The whole bandsaw stands on this part. Datum: x = 0 at the wheel axles, y = 0 at the frame's front, z = 0 on the floor.

A box column (x -474 to -264) and the lower wheel housing (x -264 to 306) stand on it at z = 47, both from y = 0 to 195. Two ribs run across underneath, at y = 0 to 8 and 187 to 195. A separate upright strip closes the front; it bows from y = -80 at the sides to -165 in the middle. One M10 bolt goes into each rear corner, at x = -474 and 306, y = 388.

The saw weighs 379 kg and its table may carry 1,000 N. The 38 kg motor hangs behind the frame, from y = 205 to 534. Boards are pushed rearward with up to 150 N at z = 980. The complete saw has 1.25 x 1.25 m of workshop floor. We build 500 a year.

379 kg x 9.81 plus 1,000 N puts 4.7 kN on the floor. A pan of 5 mm S235, laser-cut and folded down 47 mm at both sides and the rear, carries it on its edges, and the flanges stiffen the plate. A brake can't fold a flange along a curve, so the bowed front is left to the separate strip.

The plate is 820 mm wide, 20 mm more than column and housing on each side. The bend takes 10 mm of that; the other 10 mm is flat and leaves room for the weld.

It reaches back to y = 410, past the motor's middle at about 370. Feeding gives 150 N x 0.98 m = 147 N·m. The saw's own 3.7 kN balances that with a lever of only 40 mm to the rear edge.

The flanges meet at the rear corners, which are welded up. The corner bolts' M10 threads are cut in the plate, and it is powder-coated with the frame.

The model, in build123d:

```python
"""Base plate. A pan, folded down at the sides and the rear; its corners are welded up."""

from math import acos, asin, cos, degrees, radians, sin, tan
from build123d import *

BASE_X, BASE_Y, BASE_BOW, BASE_H, BASE_T = (-494, 326), (-80, 410), 85, 47, 5
BASE_BOLTS = [(BASE_X[0] + 20, BASE_Y[1] - 22), (BASE_X[1] - 20, BASE_Y[1] - 22)]
ADD = Mode.ADD
CUT = Mode.SUBTRACT
RIGHT = (1, 0, 0)
BACK = (0, 1, 0)
UP = (0, 0, 1)
ALONG = {"x": RIGHT, "y": BACK, "z": UP}


def polar(r, angle, centre=(0, 0)):
    return centre[0] + r * cos(radians(angle)), centre[1] + r * sin(radians(angle))


def oblong(u, v, r=0):
    return [(u[0], v[0], r), (u[1], v[0], r), (u[1], v[1], r), (u[0], v[1], r)]


def across(axis, at):
    return {"x": Plane.YZ.offset(at), "y": Plane.XZ.offset(-at), "z": Plane.XY.offset(at)}[axis]


def outline(points):
    """A face through corners (u, v), rounded corners (u, v, radius) and middles of arcs (u, v, "arc")."""
    path = []
    for before, point, after in zip([points[-1], *points], points, [*points[1:], points[0]]):
        p, r = Vector(point[:2]), point[2] if len(point) > 2 else 0
        if r == "arc" or not r:
            path.append((p, bool(r)))
            continue
        a, b = (Vector(before[:2]) - p).normalized(), (Vector(after[:2]) - p).normalized()
        half = acos(a.dot(b)) / 2
        path += [(p + a * (r / tan(half)), False), (p + (a + b).normalized() * (r / sin(half) - r), True), (p + b * (r / tan(half)), False)]
    edges = []
    for (p, middle), (q, arc), (s, _) in zip(path, path[1:] + path[:1], path[2:] + path[:2]):
        if arc:
            edges.append(Edge.make_three_point_arc(p, q, s))
        elif not middle and (q - p).length > 1e-6:
            edges.append(Edge.make_line(p, q))
    face = Face(Wire(edges))
    return face if face.normal_at().Z > 0 else -face


def folded(path, t, r=None):
    """The section of a bent sheet: one face follows path, the metal lies to its left; r, or a point's third number, is the inner radius."""
    points = [Vector(p[:2]) for p in path]
    ways = [(b - a).normalized() for a, b in zip(points, points[1:])]
    near, far = [], []
    for given, p, a, b in zip(path, points, [ways[0], *ways], [*ways, ways[-1]]):
        q = p + Vector(-a.Y - b.Y, a.X + b.X) * (t / (1 + a.dot(b)))
        inner, turn = given[2] if len(given) > 2 else r or t, a.cross(b).Z
        radii = (0, 0) if abs(turn) < 1e-9 else (inner + t, inner) if turn > 0 else (inner, inner + t)
        near.append((p.X, p.Y, radii[0]))
        far.append((q.X, q.Y, radii[1]))
    return near + far[::-1]


def prism(axis, points, span, mode=ADD):
    """Sketches an outline, or a list of them, and extrudes it over span."""
    with BuildSketch(across(axis, min(span))) as sketch:
        add([outline(p) for p in (points if isinstance(points[0], list) else [points])])
    extrude(sketch.sketch, amount=abs(span[1] - span[0]), dir=ALONG[axis], mode=mode)


def boss(axis, places, d, span, mode=ADD):
    with BuildSketch(across(axis, min(span))) as sketch:
        with Locations(*places):
            Circle(d / 2)
    extrude(sketch.sketch, amount=abs(span[1] - span[0]), dir=ALONG[axis], mode=mode)


def drill(axis, places, d, span):
    boss(axis, places, d, span, CUT)


def base_bow():
    """The centre and radius of the base's bowed front, and half the angle between the side bends."""
    half = (BASE_X[1] - BASE_X[0]) / 2 - 2 * BASE_T
    r = (half ** 2 + BASE_BOW ** 2) / (2 * BASE_BOW)
    return (sum(BASE_X) / 2, BASE_Y[0] - BASE_BOW + r), r, degrees(asin(half / r))


(left, right), (front, rear), (centre, r, half), bend = BASE_X, BASE_Y, base_bow(), 2 * BASE_T
with BuildPart() as plate:
    prism("y", folded([(right, 0), (right, BASE_H), (left, BASE_H), (left, 0)], BASE_T), (front, rear - bend - 0.5))
    prism("x", folded([(rear, 0), (rear, BASE_H), (front, BASE_H)], BASE_T), (left + bend + 0.5, right - bend - 0.5))
    prism("z", [polar(r, -90 - half, centre), (*polar(r, -90, centre), "arc"), polar(r, half - 90, centre)], (BASE_H - BASE_T, BASE_H))
    ears = [oblong(x, (front, rear)) for x in ((left, left + BASE_T), (right - BASE_T, right))] + [oblong((left + BASE_T + 0.5, right - BASE_T - 0.5), (rear - BASE_T, rear))]
    prism("z", ears, (0, BASE_H - bend - 0.5))  # the flanges close the corners
    drill("z", BASE_BOLTS, 10, (0, BASE_H))

result = plate.part
```
